Two equal plates, 6 mm apart on an upright shaft, form the crank that pulls a wooden hand's thumb rod; 6,000 plates a year are needed. The shaft is a cross of two blades, each 11 mm wide and 4 mm thick, standing at 60° and 150° to the crank's arm, counter-clockwise seen from above. At 20 mm from the shaft's axis each plate holds one trunnion of the rod, 4.2 × 3 mm in section, which turns and rocks slightly as the crank swings 36°, and pulls with up to 20 N; the shaft's torque on each plate is 235 N·mm.

The torque has to pass from the cross into the plate without glue, so the plate has a matching cross-shaped hole. Each slot is 10.9 mm long and grips its blade's two edges by 0.1 mm. It is 4.2 mm across, so a blade cut from thick sheet still enters.

I cut the plate by laser from 3 mm birch plywood. The cross is turned to suit the blades, so the arm can point the right way when the plate is pressed on. But its slots are equal, so the plate also goes on a quarter turn out, or upside down with the arm as little as 30° off. Nothing on the plate as drawn shows this: the laser must also mark its upper face, and the kit's instructions must show where the arm points.

The corners of the cross reach 5.8 mm from the axis. A hub of 10 mm radius leaves 4.2 mm of wood outside them. From there the outline tapers to 5.5 mm radius round the eye.

The trunnion measures 5.16 mm over its corners and rocks, so the eye is 5.6 mm. The wood beside it, 2.7 mm on each side, carries 20 / (2 × 2.7 × 3) = 1.2 MPa.

CAD program (CadQuery, mm):

```python
"""Crank plate."""

import math
import cadquery as cq

T = 3
THUMB_T = 4
PRESS = 0.1  # a joint grips on two cut edges, by this much; the kerf is set on a test strip of each batch of sheet
SLACK = 0.2  # room across the sheet's thickness in every mortise and slot: sheet 0.3 under to 0.2 over size fits
SKEW_HOLE = 5.6
FLANGE = 19
CRANK_SEAT = 11  # the blades' lower ends; the crank stops on their shoulders, which sets the shaft's end float
LEVER_ANGLE = 109
CRANK_ANGLE, CRANK_ARM = 229, 20


def polar(r, angle, centre=(0, 0)):
    return centre[0] + r * math.cos(math.radians(angle)), centre[1] + r * math.sin(math.radians(angle))


def hull(ra, b, rb):
    """Two circles and the tangents between them."""
    flank = math.degrees(math.acos((ra - rb) / b[0]))
    return (
        cq.Workplane("XY")
        .moveTo(*polar(ra, flank))
        .threePointArc(polar(ra, 180), polar(ra, -flank))
        .lineTo(*polar(rb, -flank, b))
        .threePointArc(polar(rb, 0, b), polar(rb, flank, b))
        .close()
    )


def mortise(width, rotation, sheet):
    """Grips a tab or key of that width by its two cut edges, and clears its thickness."""
    return (
        cq.Workplane("XY")
        .transformed(rotate=(0, 0, rotation))
        .rect(width - PRESS, sheet + SLACK)
        .extrude(T)
    )


def cross_hole(width, rotation):
    return mortise(width, rotation, THUMB_T).union(mortise(width, rotation + 90, THUMB_T))


def make_crank_plate():
    # Two of these, two spacers apart, hold the rod's trunnions
    return (
        hull(FLANGE / 2 + 0.5, (CRANK_ARM, 0), 5.5)
        .extrude(T)
        .cut(cq.Workplane("XY").center(CRANK_ARM, 0).circle(SKEW_HOLE / 2).extrude(T))
        .cut(cross_hole(CRANK_SEAT, LEVER_ANGLE - CRANK_ANGLE))
    )


result = make_crank_plate()
```
